This link joins the waist of a bench-top robot arm to its upper arm. Datum: J1 (z, up) crosses J2 (x).

Below, the waist's 62 mm output disc lies at z = -133, with eight M4 threads on 46 mm. The base ends at z = -136.5. A stop block with two M4 screws hangs at z = -135, 58.5 mm out on +y, and takes 960 N. On +x a reducer seats at x = 38: 74 mm body, 95 mm flange, twelve M3 on 84 mm. On -x a 40 x 52 x 7 bearing sits behind x = -52.5.

The upper arm's cheeks run outside x = ±58. At the ends of its swing, buffers press at y = ±59, z = -89 with 1.1 kN, inward and 38° downward. Peak torque about J2 is 120 N·m. A harness climbs J1 inside a bonded 20 mm tube and leaves through the bearing. Indoors; 1,000 a year.

The harness needs a hollow link, and the cavity behind the two J2 seats is 101 mm across, wider than the 74 and 48 mm openings. A sand core can form that, so I cast it in A356 on its side round one core and mill it from four sides.

Walls are 5 mm. The neck, about 100 x 94 mm, sees some 4 MPa at 120 N·m, so the metal can stay as cast. Behind the reducer the wall is 9 mm, which gives the M3 screws their thread.

Below the neck the body flares into a bell that covers the waist drive. Its front and rear flanks lean so that each buffer lands square on them. The eight M4 screws clamp an 8 mm floor. They are driven from above through a 57 mm wide hatch in the head, before the reducer goes in. The underside stays 1.5 mm clear of the base.

CAD program (build123d, mm):

```python
"""Shoulder."""

import math
from collections import namedtuple
from functools import cache
from build123d import *

SHOULDER_HEIGHT = 300
POSE = {"J1": -90, "J2": 62, "J3": 118, "J4": 0, "J5": 0, "J6": 17}
ORIGIN = {"J1": 0, "J2": 0, "J3": 90, "J4": 0, "J5": 0}  # here a setting pin passes each joint; J6 is set by a square on the flange's dowel
STOCK = 2  # machining stock on castings
DRAFT = 1.5  # of patterns and cores
CAST_WALL = 5
LEAD_IN = 0.5  # chamfer at seats and spigots
BEARING_FIT = 0.01
ORIGIN_PIN, ORIGIN_DEPTH = 4, 5
PITCH = {2.5: 0.45, 3: 0.5, 4: 0.7, 5: 0.8, 6: 1, 8: 1.25}
CLEAR = {2.5: 2.9, 3: 3.4, 4: 4.5, 5: 5.5, 6: 6.6, 8: 9}
SINK_D = {CLEAR[3]: 6.8, CLEAR[4]: 9.1}  # countersinks for ISO 10642, by their clearance hole
PX = (1, 0, 0)
NX = (-1, 0, 0)
PY = (0, 1, 0)
PZ = (0, 0, 1)
NZ = (0, 0, -1)


def tan(degrees):
    return math.tan(math.radians(degrees))


def polar(r, degrees, x=0, y=0):
    return x + r * math.cos(math.radians(degrees)), y + r * math.sin(math.radians(degrees))


def ring(pcd, number, start=0, x=0, y=0):
    return [polar(pcd / 2, start + 360 * k / number, x, y) for k in range(number)]


def grid(xs, ys):
    return [(x, y) for i, x in enumerate(xs) for y in (ys[::-1] if i % 2 else ys)]


def rounded(*corners):
    """The outline of a polygon whose corners (x, y, radius) are rounded."""
    circles = []
    for before, (x, y, r), after in zip(corners[-1:] + corners[:-1], corners, corners[1:] + corners[:1]):
        come, go = math.atan2(y - before[1], x - before[0]), math.atan2(after[1] - y, after[0] - x)
        turn = (go - come + math.pi) % math.tau - math.pi
        r = math.copysign(r, turn)
        circles.append((*polar(r / math.cos(turn / 2), math.degrees(come + turn / 2) + 90, x, y), r))
    return circles


def oblong(x0, x1, y0, y1, r):
    return rounded((x0, y0, r), (x1, y0, r), (x1, y1, r), (x0, y1, r))


def inset(outline, by):
    return [(x, y, r - by) for x, y, r in outline]


def tangents(outline):
    """Each circle with the start angle and the sweep of its arc."""
    normals = [math.degrees(math.atan2(b[1] - a[1], b[0] - a[0]) - math.acos((a[2] - b[2]) / math.dist(a[:2], b[:2]))) for a, b in zip(outline, outline[1:] + outline[:1])]
    return [(x, y, r, start, (end - start) % 360 if r > 0 else -((start - end) % 360)) for (x, y, r), start, end in zip(outline, normals[-1:] + normals[:-1], normals)]


def wire_of(outline, z=0):
    arcs, edges = tangents(outline), []
    for (x, y, r, start, sweep), after in zip(arcs, arcs[1:] + arcs[:1]):
        if r:
            edges.append(Edge.make_three_point_arc(*[(*polar(r, start + sweep * k / 2, x, y), z) for k in range(3)]))
        edges.append(Edge.make_line((*polar(r, start + sweep, x, y), z), (*polar(*after[2:4], *after[:2]), z)))
    return Wire(edges)


def prism(outline, z0, z1, on=Plane.XY):
    return on.location * Solid.extrude(Face(wire_of(outline, z0)), (0, 0, z1 - z0))


def drafted(outline, z0, z1, widest=0, draft=DRAFT, edge=0, on=Plane.XY):
    """A prism that has the outline at the height widest and draws in from there; edge rounds its narrow ends."""
    levels = sorted({z0, z1, min(max(widest, z0), z1)})
    solid = Solid.make_loft([wire_of(inset(outline, abs(z - widest) * tan(draft)), z) for z in levels], ruled=True)
    if edge:
        ends = [z for z in (z0, z1) if z != widest]
        solid = solid.fillet(edge, [e for e in solid.edges() if any(abs(e.center().Z - z) < 1e-4 for z in ends)])
    return on.location * solid


def plane_at(origin, out):
    return Plane(origin, x_dir=PY if abs(out[0]) > 0.999 else PX if abs(out[0]) < 1e-9 else PZ, z_dir=out)


def peg(origin, out, d, length, draft=0):
    """A cylinder, or a cone that narrows by its draft, from origin along out."""
    if draft:
        return Solid.make_cone(d / 2, d / 2 - length * tan(draft), length, plane_at(origin, out))
    return Solid.make_cylinder(d / 2, length, plane_at(origin, out))


def lathed(section):
    """A body of revolution about z, from its half section (r, z)."""
    return Solid.revolve(Face(Wire.make_polygon([(r, 0, z) for r, z in section])), 360, Axis.Z)


Holes = namedtuple("Holes", "kind d depth out at")
TAP_RUNOUT = 3  # pitches of drilled hole under a blind thread
REAM_RUNOUT = 0.6  # drilled hole under a blind reamed one


def holes(kind, d, depth, out, level, spots=((0, 0),)):
    """Holes in a face that looks along out and lies at level; spots give the other two coordinates in x, y, z order."""
    axis = [abs(v) for v in out].index(1)
    return Holes(kind, d, depth, out, [(*spot[:axis], level, *spot[axis:]) for spot in spots])


def machine(*groups):
    """Cuts the holes into the part that is being built."""
    for kind, d, depth, out, at in groups:
        r = d / 2
        wall = [(r, 0), (r, -depth)]
        if kind == "seat":
            wall = [(r + LEAD_IN, 0), (r, -LEAD_IN), (r, -depth)]
        elif kind == "sink":
            wall = [(SINK_D[d] / 2, 0), (r, r - SINK_D[d] / 2), (r, -depth)]
        elif kind == "pin":
            wall += [(r - 0.1, -depth), (r - 0.1, -depth - REAM_RUNOUT)]
        elif kind == "tap":
            wall += [(r - PITCH[d] / 2, -depth), (r - PITCH[d] / 2, -depth - TAP_RUNOUT * PITCH[d])]
        tool = lathed([(0, 0), *wall, (0, wall[-1][1])])
        add([plane_at(p, out).location * tool for p in at], mode=Mode.SUBTRACT)


def face_off(out, level):
    """Mills away all that lies beyond level."""
    split(bisect_by=Plane([abs(v) * level for v in out], z_dir=out), keep=Keep.BOTTOM)


Reducer = namedtuple("Reducer", "od flange pcd screws body depth out_z in_z bore shaft out_d out_pcd out_screws out_m in_d in_pcd")
SIZE_20 = Reducer(95, 8, 84, 12, 74, 25.5, 19, 31.5, 21, 26, 62, 46, 8, 4, 34, 27.5)
PILOT = 2  # how deep an output or input end enters its mate


def flange_ring(unit, x=0, y=0):
    return ring(unit.pcd, unit.screws, 180 / unit.screws, x, y)


def output_ring(unit):
    return ring(unit.out_pcd, unit.out_screws, 180 / unit.out_screws)


SUPPORT_BEARING = (40, 52, 7)
SUPPORT_FACE, SUPPORT_WALL, SUPPORT_DEPTH, SUPPORT_CORE = -52.5, 9.5, 7.5, 44  # harness side of shoulder and elbow
OUTPUT_FACE, REDUCER_WALL = 57, 9  # drive side of shoulder and elbow
ORIGIN_R = 36  # of the setting pins of J2 and J3


def pivot_holes(unit, face, y, wall, origin):
    """Reducer seat, bearing seat and setting hole of the J2 or J3 barrel."""
    seat, centre = OUTPUT_FACE - unit.out_z, [(y, 0)]
    return {"recess": holes("bore", unit.od + 1, face - seat, PX, face, centre),
            "reducer": holes("seat", unit.body, REDUCER_WALL + 1, PX, seat, centre),
            "flange": holes("thread", 3, REDUCER_WALL, PX, seat, flange_ring(unit, y)),
            "lip": holes("bore", SUPPORT_BEARING[1] - 4, wall + 1, NX, SUPPORT_FACE, centre),
            "bearing": holes("seat", SUPPORT_BEARING[1] - BEARING_FIT, SUPPORT_DEPTH, NX, SUPPORT_FACE, centre),
            "origin": holes("pin", ORIGIN_PIN, ORIGIN_DEPTH, NX, SUPPORT_FACE, [polar(ORIGIN_R, origin, y)])}


J1_SEAT = 148
J1_STOP_R = 58.5
BLOCK_SCREWS, J1_BLOCK_ANGLE = [(J1_STOP_R, -6.5), (J1_STOP_R, 6.5)], 180
J1_DOG_ANGLE = J1_BLOCK_ANGLE + POSE["J1"]


def block_screws(angle):
    return [polar(y, angle + 90, *polar(x, angle)) for x, y in BLOCK_SCREWS]


BELL = [(-140, 74.7, 74.4), (-130, 75.7, 74.6), (-120, 76.5, 74.6), (-110, 76.5, 73), (-100, 75, 68.5), (-90, 70, 59.5), (-80, 63, 52), (-70, 56.5, 48.5),
        (-60, 52, 47.5), (-50, 50, 47), (-40, 50, 47), (-30, 50, 47), (-20, 50, 47)]  # z, half width along J2, half depth
HEAD_D, HEAD_FACE = 113, 56
J1_OUTPUT = J1_SEAT + SIZE_20.out_z - SHOULDER_HEIGHT
SHOULDER_UNDER, SHOULDER_FLOOR, SHOULDER_BOSS_D = J1_OUTPUT - PILOT, J1_OUTPUT + 8, 54
HATCH_TOP, HATCH_HALF, HATCH_END, LID_SCREWS = 49, 28.5, 38, grid((-47.5, 33), (-21, 21))
HATCH_FACE = oblong(-66, HATCH_END, -46, 46, 11)
Tube = namedtuple("Tube", "bore od seat length")
J1_TUBE = Tube(17, 20, 6, 89)
BOND_GAP = 0.05
PLUG_FACE, PLUG_Z = 75.5, -110
BEARING_FACE_D = HEAD_D + 6  # cleared a little past the head, behind the upper arm's cheek
SHOULDER_EARTH, EARTH_LEDGE = (-36, 22, 34), oblong(16, 44, 25, 35.5, 3)  # on a ledge just under the hatch
SHOULDER_HOLES = {
    **pivot_holes(SIZE_20, HEAD_FACE, 0, SUPPORT_WALL, 270 + ORIGIN["J2"]),
    "pilot": holes("seat", SIZE_20.out_d, PILOT, NZ, SHOULDER_UNDER),
    "way": holes("drill", J1_TUBE.bore, 10, NZ, J1_OUTPUT),
    "tube": holes("seat", J1_TUBE.od + BOND_GAP, J1_TUBE.seat, NZ, J1_OUTPUT),
    "output": holes("drill", CLEAR[4], 10, NZ, J1_OUTPUT, output_ring(SIZE_20)),
    "stop block": holes("thread", 4, SHOULDER_FLOOR - 2 - SHOULDER_UNDER, NZ, SHOULDER_UNDER, block_screws(J1_DOG_ANGLE)),
    "earth face": holes("spot", 10, STOCK, PZ, SHOULDER_EARTH[2] + STOCK, [SHOULDER_EARTH[:2]]),
    "earth": holes("thread", 4, 10, PZ, SHOULDER_EARTH[2], [SHOULDER_EARTH[:2]]),
    "lid": holes("tap", 3, 6, PZ, HATCH_TOP, LID_SCREWS),
    "plug face": holes("spot", 7, 2, PX, PLUG_FACE + 2, [(0, PLUG_Z)]),
    "plug": holes("thread", 3, 6, PX, PLUG_FACE, [(0, PLUG_Z)]),  # takes the pointer that sets J1's origin
}


def bell(wall):
    sections = []
    for k, row in enumerate(BELL):
        low, high = BELL[max(k - 1, 0)], BELL[min(k + 1, len(BELL) - 1)]
        a, b = (row[i] - wall * math.hypot(1, (high[i] - low[i]) / (high[0] - low[0])) for i in (1, 2))
        sections.append(Wire([Edge.make_spline([Vector(a * x, b * y, row[0]) for x, y in ring(2, 16, 135)], periodic=True, parameters=list(range(17)))]))
    return Solid.make_loft(sections)


@cache
def shoulder_casting():
    seat = OUTPUT_FACE - SIZE_20.out_z
    near, far = seat - REDUCER_WALL, SUPPORT_FACE + SUPPORT_WALL
    with BuildPart() as outside:
        add(bell(0))
        add(drafted(oblong(-90, 90, SHOULDER_UNDER - 2 * STOCK, 0, 5), -80, 80, on=Plane.YZ), mode=Mode.INTERSECT)
        add([peg((0, 0, 0), PX, HEAD_D, HEAD_FACE + STOCK, DRAFT), peg((0, 0, 0), NX, HEAD_D, STOCK - SUPPORT_FACE, DRAFT)])
        add(drafted(oblong(-34, 34, 30, HATCH_TOP + 3, 3), SUPPORT_FACE - STOCK, HATCH_END - 1, on=Plane.YZ))  # hatch for the J1 screws
        add(peg((HEAD_FACE + STOCK, 0, 0), NX, SIZE_20.od - 2, HEAD_FACE - seat, 2), mode=Mode.SUBTRACT)
    with BuildPart() as core:
        add(bell(CAST_WALL))
        face_off(NZ, SHOULDER_FLOOR - 2)
        add([peg((near, 0, 0), PX, HEAD_D - 4, 40), peg((far, 0, 0), NX, HEAD_D - 4, 40)], mode=Mode.SUBTRACT)
        add(peg((0, 0, SHOULDER_FLOOR - 2), PZ, SHOULDER_BOSS_D, 2 + STOCK, 3), mode=Mode.SUBTRACT)
        add(peg((far, 0, 0), PX, HEAD_D - 2 * CAST_WALL - 2, near - far))
        add(drafted(oblong(-HATCH_HALF, HATCH_HALF, 30, HATCH_TOP + 28, 5), far + 0.5, HATCH_HALF, edge=3, on=Plane.YZ))
        add(drafted(EARTH_LEDGE, far - 1, SHOULDER_EARTH[0] + 6, far - 1, on=Plane.YZ), mode=Mode.SUBTRACT)
        add([peg((near - 1, 0, 0), PX, SIZE_20.body - 2 * STOCK, 45, 3), peg((far + 1, 0, 0), NX, SUPPORT_CORE, 30, 3)])
    return outside.part, core.part


outside, core = shoulder_casting()
with BuildPart() as shoulder:
    add(outside)
    add(core, mode=Mode.SUBTRACT)
    face_off(NZ, SHOULDER_UNDER)
    add(prism(HATCH_FACE, HATCH_TOP, HEAD_D), mode=Mode.SUBTRACT)
    add([peg((HEAD_FACE, 0, 0), PX, HEAD_D, 5), peg((SUPPORT_FACE, 0, 0), NX, BEARING_FACE_D, 5)], mode=Mode.SUBTRACT)
    add(peg((0, 0, SHOULDER_FLOOR), PZ, SHOULDER_BOSS_D + 1, 5), mode=Mode.SUBTRACT)
    machine(*SHOULDER_HOLES.values())

result = shoulder.part
```
